- Lies under a wire feeder on a robot's elbow and keeps the feeder's hoses and cables together.
- Datum: a point on the elbow's flat lid; x forward, y to the side, z up.
- The feeder's foot covers x = -196 to -36 mm and y = ±44 mm. Four M6 screws go through it into the lid at (-189, -8), (-189, 37), (-84, -8) and (-46, 37).
- The lid ends at x = -204 mm; hoses and cables arrive from behind it. There are five, 10 to 18 mm thick. At x = -266 mm their centres lie between y = -28 and 6 mm, at z = 56, 60, 73, 86 and 92 mm.
- Another bracket stands from x = 0 forward. Keep within y = ±54 mm: heads of the lid's screws stand at x = -190 and -20 mm, y = ±60 mm.
- The feeder weighs 4.7 kg and must stay open for changing rolls. Its motor juts out to y = 128 mm between x = -167 and -103 mm, from z = 75 mm up.
- The arm swings quickly; spatter falls.
- 120 a year.

Hoses come in from behind and must not slip off sideways when the arm swings. An open channel does that for all that lies below its rims: a floor with two upright sides, and both ends free.

It is one piece of 2 mm DC01, laser cut and folded twice. At 100 mm overall it has 96 mm inside, which takes the 88 mm foot. The foot's own screws clamp the floor to the lid through four 6.6 mm holes, so the tray needs no fastening of its own.

The floor runs from x = -27 back to -266 mm. That is 62 mm past the lid, so a hose that sags meets the sheet before the lid's edge.

The sides are 55 mm high along the hoses, which leaves 20 mm under the feeder's motor, and rise to 80 mm near the front, then slope down to 27 mm. The top stays open for work on the rolls. Rounded corners on the sides spare the hoses.

The sides alone do not hold the hoses sideways: at the tray's rear end the centres of all five lie above the 55 mm sides, by 1 to 37 mm. So each side has a lengthwise slot of 25 x 4 mm, centred at x = -245 and z = 40 mm. A leather strap 20 mm wide runs under the floor, in through both slots and over the hoses, and ties them to the tray. The slots begin 28.5 mm behind the lid, which leaves the floor's underside free for the strap. The strap is bought, one for each tray.

The model, in CadQuery:

```python
"""Feeder tray."""

import cadquery as cq

CLEARANCE = {3: 3.4, 4: 4.5, 5: 5.5, 6: 6.6, 8: 9, 10: 11, 12: 13.5, 16: 18}

TRAY_T, TRAY_HALF, TRAY_REAR, TRAY_FRONT = 2, 50, -266, -27
TRAY_SIDE = [(TRAY_FRONT, 27, 3), (-69, 80, 3), (-97, 80, 6), (-118, 55, 6), (TRAY_REAR, 55, 8)]
STRAP_SLOT = (-245, 40)  # in both sides, for a 20 mm strap over the hoses
FEEDER_SCREWS = [(-189, -8), (-189, 37), (-84, -8), (-46, 37)]

t, w, top = TRAY_T, TRAY_HALF, TRAY_SIDE[1][1]
length = TRAY_FRONT - TRAY_REAR

channel = (
    cq.Workplane("XY", origin=(TRAY_REAR, 0, 0))
    .box(length, 2 * w, top, centered=(False, True, False))
    .edges("|X and <Z")
    .fillet(2 * t)
)
inside = (
    cq.Workplane("XY", origin=(TRAY_REAR, 0, t))
    .box(length, 2 * (w - t), top, centered=(False, True, False))
    .edges("|X and <Z")
    .fillet(t)
)

side = (
    cq.Workplane("XZ")
    .polyline([(TRAY_REAR, 0), (TRAY_FRONT, 0)] + [(x, z) for x, z, r in TRAY_SIDE])
    .close()
    .extrude(w + 1, both=True)
)
for x, z, r in TRAY_SIDE:
    side = side.edges("|Y").edges(cq.selectors.NearestToPointSelector((x, 0, z))).fillet(r)

result = (
    channel.cut(inside)
    .intersect(side)
    .copyWorkplane(cq.Workplane("XZ"))
    .pushPoints([STRAP_SLOT])
    .slot2D(25, 4)
    .cutThruAll()
    .copyWorkplane(cq.Workplane("XY"))
    .pushPoints(FEEDER_SCREWS)
    .circle(CLEARANCE[6] / 2)
    .cutThruAll()
)
```
